One phase of a delta-connected motor with 14 pole pairs must give 0.011 V/rpm from eight teeth in series, at about 65 µWb a tooth and a winding factor of 0.933. The teeth lie in neighbouring pairs around slots at 300, 210, 120 and 30°. With their insulation they are 4.1 mm wide, with half-round ends, on a core 14.7 mm long; 7.3 mm of each is free for wire, and a 1.6 mm needle must still pass between neighbouring coils. Heights are from the core's front face. The ends are soldered on top of a board at 7 mm, on a 37.4 mm radius at 310.5 and 21°. The board's underside is at 5.8 mm, and other phases cross below it at radii of 35.9 and 39 mm. Sensors sit at the front. The phase carries 9.2 A rms continuously. 5,000 a year.

The voltage sets the turns: 0.011 / (1.466 × 8 × 65 µWb × 0.933) = 15.5 on each tooth, where 1.466 turns rpm into electrical rad/s. The half turn is useful, because it brings the link between two neighbouring coils to the rear, away from the sensors.

The wire is 0.7 mm copper, 0.78 mm over its enamel, at a pitch of 0.8 mm. Nine turns fill 7.2 of the 7.3 mm. The other 6.5 lie in their grooves at the wide end of the slot, which keeps a lane of 1.9 mm for the needle.

The phase is needle wound in one length of about 6.1 m, so there are no joints between coils. Its resistance is 0.27 Ω at 20 °C, which makes 23 W at 9.2 A. Continuous running warms the copper: at 120 °C it has 0.38 Ω and makes 32 W, and the cooling must be sized for that.

Crossovers between the pairs run at a 34.3 mm radius, inside the other phases' tracks and 4.8 mm above the core. Both ends stand 0.6 mm out of the board for soldering.

The model, in CadQuery:

```python
"""Winding A. Phase A: class H enamelled copper, wound on its teeth in one length"""

import math
import cadquery as cq

TEETH = 24
TOOTH_PITCH = 360 / TEETH
LAMINATIONS = 42
LAMINATION_T = 0.35
STACK = LAMINATIONS * LAMINATION_T
STEM_W = 3.8
SLOT_FLOOR = 40.07  # from the axis along a tooth, to the yoke
LINER_T = 0.15
FORMER_R = STEM_W / 2 + LINER_T  # the half-round on a tooth's end, flush with the insulation on its sides
FORMER_Z = 0.15  # its centre over the stack
WIRE_D = 0.78
WIRE_PITCH = 0.8
NESTING = WIRE_PITCH * math.sin(math.radians(60))  # the second layer lies in the grooves of the first
WIRE_BEND_R = 0.8
TURNS = 15.5  # the half turn brings the link between two neighbouring coils to the rear, away from the sensors
FIRST_LAYER = 9  # turns
FIRST_TURN = SLOT_FLOOR - LINER_T - (FIRST_LAYER - 0.5) * WIRE_PITCH  # from the axis along a tooth
COIL_HALF = FORMER_R + WIRE_PITCH / 2
CROWN = FORMER_Z + COIL_HALF + WIRE_PITCH  # of the second layer's end turns, to the wire's middle
CLIMB = 0.12  # the turn that climbs to the second layer stands out by this
VALLEY_Z, VALLEY_ASIDE = 3.1, 0.6  # a wire runs outward between two coils at this height, and this far beside the slot's middle
VALLEY_R = 35  # a track inside this radius is reached without such a run
TRACK_Z = 4.8  # crossovers and leads run side by side at this height, each on a track of its own
TRACK_EASE = 3  # degrees of straight at each end of a crossover
PAIRS = 4
# slot, sense, track, pads
PHASES = {"A": (300, -1, 34.3, (310.5, 21)), "B": (270, 1, 35.9, (271, 0.5)), "C": (240, -1, 39, (253, 327))}
BOARD_TOP = 7
PAD_R = 37.4
WIRE_TIP = 0.6  # a winding's end stands this far out of the board, into its solder


def turned(angle, x, y=0, z=0):
    """The point (x, y, z), turned about the motor's axis."""
    c, s = math.cos(math.radians(angle)), math.sin(math.radians(angle))
    return cq.Vector(x * c - y * s, x * s + y * c, z)


def raised(point, z):
    return cq.Vector(point.x, point.y, z)


def bearing(point):
    return math.degrees(math.atan2(point.y, point.x))


def bend(before, corner, after, radius=WIRE_BEND_R):
    into, out = (corner - before).normalized(), (after - corner).normalized()
    setback = radius * math.tan(into.getAngle(out) / 2)
    return cq.Edge.makeTangentArc(corner - into * setback, into, corner + out * setback)


def bent_run(*corners, radius=WIRE_BEND_R):
    """The bends of a wire that runs straight from corner to corner."""
    return [bend(*three, radius) for three in zip(corners, corners[1:], corners[2:])]


def coil_wires(tooth, side):
    """Where a coil's wires lie in the slots: along that side of the tooth and back along the other, outward in the first layer and inward in the second."""
    first = [(k // 2, COIL_HALF) for k in range(2 * FIRST_LAYER)]
    second = [(FIRST_LAYER - 1.5 - (k + 1) // 2, COIL_HALF + NESTING) for k in range(round(2 * TURNS) - len(first))]
    return [turned(tooth, FIRST_TURN + seat * WIRE_PITCH, side * (-1) ** k * aside) for k, (seat, aside) in enumerate(first + second)]


def arch(start, end, crown):
    """A half turn between two wires that run along the slots."""
    radius = math.copysign((end - start).Length / 2, crown)
    return cq.Edge.makeThreePointArc(raised(start, crown - radius), raised((start + end) * 0.5, crown), raised(end, crown - radius))


def end_turns(wires, from_rear):
    """The arches that join a coil's wires over the two ends of the core in turn. There the second layer crosses the first, and doesn't nest."""
    crowns = [CROWN - WIRE_PITCH * (k < 2 * FIRST_LAYER) + CLIMB * (k == 2 * FIRST_LAYER) for k in range(1, len(wires))]
    return [arch(a, b, crown if k % 2 == from_rear else -STACK - crown) for k, (a, b, crown) in enumerate(zip(wires, wires[1:], crowns), 1)]


def pair_link(start, end):
    """From a coil to its neighbour, at the rear, over the first layer of one of the two."""
    return bent_run(raised(start, -STACK), raised(start, -STACK - CROWN), raised(end, -STACK - CROWN), raised(end, -STACK), radius=COIL_HALF)


def way_out(wire, radius):
    """Corners from a coil's end to the track of that radius: along the valley, under the tracks before it, and up."""
    slot = round(bearing(wire) / TOOTH_PITCH) * TOOTH_PITCH
    foot = turned(slot, radius, math.copysign(VALLEY_ASIDE, bearing(wire) - slot), VALLEY_Z)
    return [wire, raised(wire, VALLEY_Z), *[foot] * (radius > VALLEY_R), raised(foot, TRACK_Z)]


def crossover(start, end, radius):
    """From one pair of coils to the next, clockwise round the ring."""
    leave, arrive = way_out(start, radius), way_out(end, radius)
    half = (bearing(leave[-1]) - bearing(arrive[-1])) % 360 / 2
    middle = turned(bearing(leave[-1]) - half, radius / math.cos(math.radians(half - TRACK_EASE)), 0, TRACK_Z)
    return [*bent_run(*leave, middle), bend(leave[-1], middle, arrive[-1], radius), *bent_run(middle, *arrive[::-1])]


def lead_corners(wire, pad):
    """From a coil's end up through its pad in the board; it rises straight from the valley if the pad is near."""
    *valley, top = way_out(wire, PAD_R)
    under = turned(pad, PAD_R, 0, TRACK_Z)
    return [*valley, *[top] * ((top - under).Length > 2 * WIRE_BEND_R), under, raised(under, BOARD_TOP + WIRE_TIP)]


def phase_run(name):
    """A phase's whole wire, from its start pad to its end pad: its start, its bends and its end."""
    first_slot, sense, track, pads = PHASES[name]
    coils = []
    for pair in range(PAIRS):
        slot, side = first_slot - pair * 360 / PAIRS, sense * (-1) ** pair
        coils += [coil_wires(slot + TOOTH_PITCH / 2, side), coil_wires(slot - TOOTH_PITCH / 2, side)]
    between = [crossover(before[-1], after[0], track) if k % 2 else pair_link(before[-1], after[0])
               for k, (before, after) in enumerate(zip(coils, coils[1:]))]
    lead_in = lead_corners(coils[0][0], pads[0])[::-1]
    lead_out = lead_corners(coils[-1][-1], pads[1])
    runs = [bent_run(*lead_in), *between, bent_run(*lead_out)]
    bends = [arc for k, (run, wires) in enumerate(zip(runs, [*coils, []])) for arc in run + end_turns(wires, k % 2)]
    return lead_in[0], bends, lead_out[-1]


start, bends, end = phase_run("A")
diameter = WIRE_D

edges, last = [], start
for arc in bends:
    edges += [cq.Edge.makeLine(last, arc.startPoint()), arc]
    last = arc.endPoint()
edges.append(cq.Edge.makeLine(last, end))
path = cq.Wire.assembleEdges(edges)

# the wire starts downward from its pad
result = (
    cq.Workplane(cq.Plane(start, (1, 0, 0), (0, 0, -1)))
    .circle(diameter / 2)
    .sweep(path, transition="transformed", clean=False)
)
```
